Behind the brake of a robot joint, one part holds two encoder read heads and the end bearing of a cable tube, and cools the drive board. Datum: the joint's axis and the tops of four pillars.

- Pillars: M3 threads, radius 50, at 45° to x and y. Screws come through the board, whose underside is 10 above them.
- Bearing: Ø27, 4 wide, at 1 to 5. It must float lengthwise.
- Encoder rings: Ø42 just below the datum, Ø32 at 5.4 to 9. Each is read from the side across 0.5 by a head 7 wide and 3.5 high, with two M2 screws 11 apart: the larger ring on +x, the smaller on −x.
- The board's hot strip, 48 × 10.5, is centred at y = 38.25.
- Wires pass at y = 51, x = ±10, and need tying.
- 1,500 a year. Sizes in mm.

One flat part between the two encoder rings can carry both heads, one hanging under it and one standing on it. I laser cut the outline from 6061-T6 plate and mill it down to 5 mm, leaving the bosses standing.

A 29 mm radius hub has four arms, 8 mm wide, to the pillars. Bosses 5 mm high on the arms carry the board at its 10 mm. The bearing's hole is 27.01 mm and goes straight through without a shoulder, so the outer ring can slide.

Each head stands half its width plus the 0.5 mm gap from its ring: at x = 21 + 0.5 + 3.5 = 25 mm and x = −20 mm. Both pairs of M2 holes go right through.

Between two arms the plate widens into a lobe that lies under the whole hot strip and leads its heat to the pillars. A gap pad fills the 5 mm above it. Two 4 mm posts at the lobe's edge take the wires' ties.

CAD program (OpenSCAD, mm):

```openscad
// Arm encoder bracket.

$fn = 96;

eps = 0.01;

CLOSE_FIT = 0.01;
LEAD_IN = 0.5;  // chamfer on seats and spigots
BRACKET = 5;
BRACKET_BOSS = 5;
BRACKET_ARM = 8;
// the bracket's lobe under the board's hot strip and the tie posts on it, from the board's edge
LOBE = 17;
LOBE_OUT = 3;
POST_D = 4;
POST_X = 10;
POST_OUT = 0.7;
AIR_GAP = 0.5;
HEAD_W = 7;
HEAD_SCREWS = 11;
HEAD_SCREW_D = 2;
PILLAR_ANGLE = 45;
PILLAR_SCREW_D = 3.4;
ARM_FILLET = 6;

// The back end that base, shoulder and elbow share.
tube_bearing_d = 27;
motor_ring_d = 42;
output_ring_d = 32;
pillar_r = 50;
bracket_r = 29;
board_flat = 46;

seat = (tube_bearing_d + CLOSE_FIT) / 2;

// The motor's read head stands beside its ring on +x, and the output's on -x.
head_x = [
    motor_ring_d / 2 + AIR_GAP + HEAD_W / 2,
    -(output_ring_d / 2 + AIR_GAP + HEAD_W / 2)
];

module at_pillars() {
    for (k = [0:3])
        rotate(PILLAR_ANGLE + 90 * k)
            translate([pillar_r, 0, 0])
                children();
}

// A hub with four arms, and between two of them a lobe that takes the hot strip's heat to the pillars.
module bracket_outline() {
    corner = pillar_r * cos(PILLAR_ANGLE);
    edge = board_flat + LOBE_OUT;

    offset(r = -ARM_FILLET) offset(delta = ARM_FILLET) {
        circle(r = bracket_r);
        for (turn = [PILLAR_ANGLE, -PILLAR_ANGLE])
            rotate(turn)
                hull()
                    for (x = [-pillar_r, pillar_r])
                        translate([x, 0])
                            circle(d = BRACKET_ARM);
    }
    polygon([[0, 0], [corner, corner], [LOBE, edge], [-LOBE, edge], [-corner, corner]]);
}

module at_posts() {
    for (x = [-POST_X, POST_X])
        translate([x, board_flat + POST_OUT, 0])
            children();
}

module at_head_screws() {
    for (x = head_x, y = [HEAD_SCREWS / 2, -HEAD_SCREWS / 2])
        translate([x, y, 0])
            children();
}

module bearing_seat() {
    translate([0, 0, -eps])
        cylinder(r = seat, h = BRACKET + 2 * eps);
    translate([0, 0, BRACKET - LEAD_IN])
        cylinder(r1 = seat, r2 = seat + LEAD_IN + eps, h = LEAD_IN + eps);
}

module drill(d, depth) {
    translate([0, 0, -eps])
        cylinder(d = d, h = depth + 2 * eps);
}

module encoder_bracket() {
    difference() {
        union() {
            linear_extrude(BRACKET)
                bracket_outline();
            at_pillars()
                cylinder(r = BRACKET_ARM / 2 - 0.5, h = BRACKET + BRACKET_BOSS);
            at_posts()
                cylinder(d = POST_D, h = BRACKET + BRACKET_BOSS);
        }
        bearing_seat();
        at_pillars()
            drill(PILLAR_SCREW_D, BRACKET + BRACKET_BOSS);
        at_head_screws()
            drill(HEAD_SCREW_D, BRACKET);
    }
}

encoder_bracket();
```
